When the wearer of this prosthetic leg kneels, part of his weight comes down on a pad at the front of the knee: 700 N upward on its underside, often on stone or wet ground.

Positions are in mm from the shank's axis (y, backward) and the knee axis (z, up). The pad hangs on a metal tang 14 wide, from y -29 to -21, that ends at z -33.5 with 2 mm corners. On both sides of the tang the head's underside lies at z -23.5, and is 26 wide in all. The tang has an M3 thread right through it, fore and aft, at z -28.5. The screw is an M3 × 12 countersunk, put in from behind.

With the knee straight, the pad sits in a shield's opening 28 wide, whose lower end is a half circle of radius 14 about z -29. The shield's face is at y -36. The pad must swing out of it freely. 1,000 a year.

It should grip the floor, soften the contact and survive stone, so it is a solid TPU moulding, with a pocket for the tang open at the top.

Seen from the front it is a half moon 26 wide and 17.5 high. That leaves 1 mm at the sides of the opening and 2 mm below, so it swings out without rubbing.

Under the tang lie 7.5 mm of TPU. The tang's end gives 14 × 8 = 112 mm², and the pad's shoulders bear on the head with about 96 more. 700 N on both is 3.4 MPa, and none of it passes through the screw.

The walls before and behind the tang are 4.5 thick. With 4.5 behind, the M3 × 12 reaches 7.5 into the 8 mm tang and does not poke out in front. The front edge is rounded by 4 mm and the rear one by 3, for the floor and for clothes.

The model, in build123d:

```python
"""Kneeling pad. Polyurethane. It fills the shield's opening, and stays with the thigh as the knee bends: from 85 to 105 degrees the wearer kneels on it, and beyond that on the shield."""

import math
from build123d import *

HEAD_OF_COUNTERSUNK = 2.24  # times the thread, ISO 10642
PIVOT_A = (25, 0)  # knee axis: head and front links
PIVOT_B = (46, -4)  # head and rear link
LUG_R = 9.5
HEAD_TOP, HEAD_BOTTOM, HEAD_BACK_R = 10, -17.5, 10
HEAD_NECK = ((37, 11.5), -6.5)
NOSE_HALF = 13
NOSE_ROOT = -14
NOSE_FRONT = -29
CHIN_FRONT, CHIN_TOP, CHIN_BOTTOM = -33.5, -23.5, -41  # the half moon: a pad to kneel on
CHIN_BACK, CHIN_ROUNDS, CHIN_SCREW_Z = -16.5, (4, 3), -28.5  # the rounds of its front and rear edge
TANG_HALF, TANG_BACK, TANG_BOTTOM, TANG_R = 7, -21, -33.5, 2  # the head's tang inside that pad


def belt(*circles):
    """The face inside a belt laid anticlockwise round (centre, radius); a negative radius is a hollow, 0 a corner."""
    runs = []
    for (a, ra), (b, rb) in zip(circles, circles[1:] + circles[:1]):
        a, b = Vector(a), Vector(b)
        along = (b - a).normalized().rotate(Axis.Z, math.degrees(math.asin((ra - rb) / (b - a).length)))
        out = Vector(along.Y, -along.X)
        runs.append((a + out * ra, b + out * rb, along))
    edges = []
    for (p, q, along), (following, _, _) in zip(runs, runs[1:] + runs[:1]):
        edges.append(Edge.make_line(p, q))
        if (following - q).length > 1e-6:
            edges.append(Edge.make_tangent_arc(q, along, following))
    return Face(Wire(edges))


def across(outline, x0, x1):
    """A side outline drawn out from x0 to x1."""
    return Solid.extrude(Plane.YZ.offset(x0) * outline.face(), (x1 - x0, 0, 0))


def slab(x, y, z):
    """A block between the (low, high) of x, y and z."""
    return Solid.make_box(x[1] - x[0], y[1] - y[0], z[1] - z[0], Plane((x[0], y[0], z[0])))


def turned(outline):
    """A solid of revolution about z. A third number makes the way to that point an arc of this radius (negative: anticlockwise)."""
    with BuildPart() as piece:
        with BuildSketch(Plane.XZ):
            with BuildLine():
                for a, b in zip(outline, outline[1:] + outline[:1]):
                    RadiusArc(a[:2], b[:2], b[2]) if len(b) > 2 else Line(a[:2], b[:2])
            make_face()
        revolve(axis=Axis.Z)
    return piece.part


def entry(at, outward):
    """Where a hole starts or a fastener sits; its z points out of the work."""
    return Location(Plane(at, z_dir=outward))


def hole(*steps, point=False):
    """The room of a stepped hole along -z: (diameter, depth) pairs, from above the face down; point: it ends in a drill's point."""
    last_d, last_depth = steps[-1]
    return turned([(0, -steps[0][1]), *((d / 2, -depth) for d, depth in steps), (0, -last_depth - point * 0.3 * last_d)])


def countersunk(d, clearance, depth):
    """Takes the head of ISO 10642."""
    head = HEAD_OF_COUNTERSUNK * d
    return hole((head, -4), (head, 0), (clearance, (head - clearance) / 2), (clearance, depth))


def cut(tool, *places):
    """Takes the tool out of the piece being built, at each place."""
    with Locations(*places or [Location()]):
        add(tool, mode=Mode.SUBTRACT)


def head_side():
    return belt(((NOSE_FRONT + TANG_R, TANG_BOTTOM + TANG_R), TANG_R), ((TANG_BACK - TANG_R, TANG_BOTTOM + TANG_R), TANG_R), ((TANG_BACK + 6.5, HEAD_BOTTOM - 6.5), -6.5),
                ((PIVOT_A[0], HEAD_BOTTOM + HEAD_BACK_R), HEAD_BACK_R), (PIVOT_B, LUG_R), HEAD_NECK, ((PIVOT_A[0], HEAD_TOP - HEAD_BACK_R), HEAD_BACK_R), ((NOSE_FRONT, HEAD_TOP), 0))


def half_moon(radius):
    """The front view of the kneeling pad, drawn out from back to front."""
    with BuildPart() as moon:
        with BuildSketch(Plane.XZ.offset(-NOSE_ROOT)):
            with Locations((0, CHIN_BOTTOM + NOSE_HALF + 25)):
                SlotCenterToCenter(50, 2 * radius, rotation=90)
        extrude(amount=30)
    return moon.part


CHIN_SCREW = entry((0, CHIN_BACK, CHIN_SCREW_Z), (0, 1, 0))

with BuildPart() as pad:
    add(half_moon(NOSE_HALF) & slab((-20, 20), (CHIN_FRONT, CHIN_BACK), (CHIN_BOTTOM - 1, CHIN_TOP)))
    for end, radius in zip((0, -1), CHIN_ROUNDS):
        fillet(pad.faces().sort_by(Axis.Y)[end].edges().sort_by(Axis.Z)[:-1], radius)
    cut(across(head_side(), -TANG_HALF, TANG_HALF))
    cut(countersunk(3, 3.4, CHIN_BACK - TANG_BACK + 1), CHIN_SCREW)

result = pad.part
```
